Under the waist of an animatronic figure, a rotary air actuator and a small air regulator have to hang from four posts with M6 threads, which end level at 18 mm fore and aft and 57 mm to each side of the waist axis. The actuator is 84 mm across, hangs below by four M5 threads 30 mm from the axis (front, back, left and right), gives 13 N m and drives upward through a 38 mm coupling; the regulator stands on top, 56 mm forward, with M4 threads 18 mm to each side and a 22 mm bowl hanging below its foot. The leg frames leave 78 mm to each side of the axis, the site is dry and indoors, and 12 are needed a year.

Everything here mounts on one level, so a flat plate will do: 6 mm 6061 aluminium, laser cut and anodised. The actuator's torque puts only 13 / (4 × 0.030) = 108 N on each of its screws.

A 42 mm hole in the middle gives the coupling 2 mm all round and leaves about 6 mm of metal to the M5 clearance holes. The regulator's bowl needs to hang through the plate, so I cut a 23 mm slot that is open at the front. The regulator then slides in from the front with its bowl in place, and is screwed from below.

The outline follows the holes. It is 132 mm wide across the posts, which leaves 12 mm to the leg frame on each side, and it tapers to a nose 66 mm forward for the regulator.

The part in build123d (millimetres):

```python
"""Drive plate."""

import math
from build123d import *

CLEAR = {2: 2.4, 3: 3.4, 4: 4.5, 5: 5.5, 6: 6.6, 8: 9, 10: 11}
DRIVE_POSTS = (18, 57)
DRIVE_PLATE_T = 6
REGULATOR_X = 56
REGULATOR_BOWL = 22
BLOCK_CIRCLE = 16
VANE = {"Waist": dict(d=84, high=60, shaft=12, out=15, key=(4, 1.5, 2), circle=30, m=5), "Twist": dict(d=50, high=52, shaft=8, out=26, key=(2, 0.8, 9), circle=BLOCK_CIRCLE, m=4),
        "Wrist": dict(d=48, high=46, shaft=8, out=14, circle=BLOCK_CIRCLE, m=4), "Neck": dict(d=50, high=38, shaft=8, out=9, key=(3, 1.2, 1), circle=BLOCK_CIRCLE, m=4)}  # key: width, height, start
OLDHAM = {"Waist": dict(d=38, long=40, hub=15, stub=14, pin=(4, 36), screw=(5, 10)), "Neck": dict(d=25, long=28, hub=8, stub=8, pin=(3, 24), screw=(4, 6))}


def polar(r, degrees):
    return r * math.cos(math.radians(degrees)), r * math.sin(math.radians(degrees))


def ring(r, count, start=0):
    return [polar(r, start + 360 * k / count) for k in range(count)]


def corners(a, b):
    return [(x, y) for x in (-a, a) for y in (-b, b)]


def pierce(spots, d):
    """Round holes in the sketch."""
    with Locations(*spots):
        Circle(d / 2, mode=Mode.SUBTRACT)


def rounded(points, r):
    """A polygon whose corners are rounded; a third figure at a point is that corner's own radius."""
    points, edges, ends = [(Vector(p[0], p[1]), p[2] if len(p) > 2 else r) for p in points], [], []
    for (a, _), (b, radius), (c, _) in zip(points[-1:] + points, points, points[1:] + points[:1]):
        u, v = (a - b).normalized(), (c - b).normalized()
        half = math.acos(max(-1, min(1, u.dot(v)))) / 2
        leg = min(radius / math.tan(half), 0.49 * (a - b).length, 0.49 * (c - b).length)
        if leg > 0.05:
            edges.append(Edge.make_tangent_arc(b + u * leg, -u, b + v * leg))
        ends.append((b + u * leg, b + v * leg) if leg > 0.05 else (b, b))
    edges += [Edge.make_line(p[1], q[0]) for p, q in zip(ends, ends[1:] + ends[:1])]
    face = Face(Wire.combine(edges)[0])
    return face if face.normal_at().Z > 0 else -face


REGULATOR_SCREWS = [(REGULATOR_X, s * 18) for s in (1, -1)]


def vane_screws(kind):
    return ring(VANE[kind]["circle"], 4)


nose = REGULATOR_X + 10
with BuildPart() as plate:
    with BuildSketch():
        add(rounded([(-40, -40), (-26, -66), (26, -66), (nose, -26), (nose, 26), (26, 66), (-26, 66), (-40, 40)], 8))
        with Locations((nose, 0)):
            SlotCenterToCenter(2 * (nose - REGULATOR_X), REGULATOR_BOWL + 1, mode=Mode.SUBTRACT)
        pierce([(0, 0)], OLDHAM["Waist"]["d"] + 4)
        pierce(corners(*DRIVE_POSTS), CLEAR[6])
        pierce(vane_screws("Waist"), CLEAR[5])
        pierce(REGULATOR_SCREWS, CLEAR[4])
    extrude(amount=DRIVE_PLATE_T)

result = plate.part
```
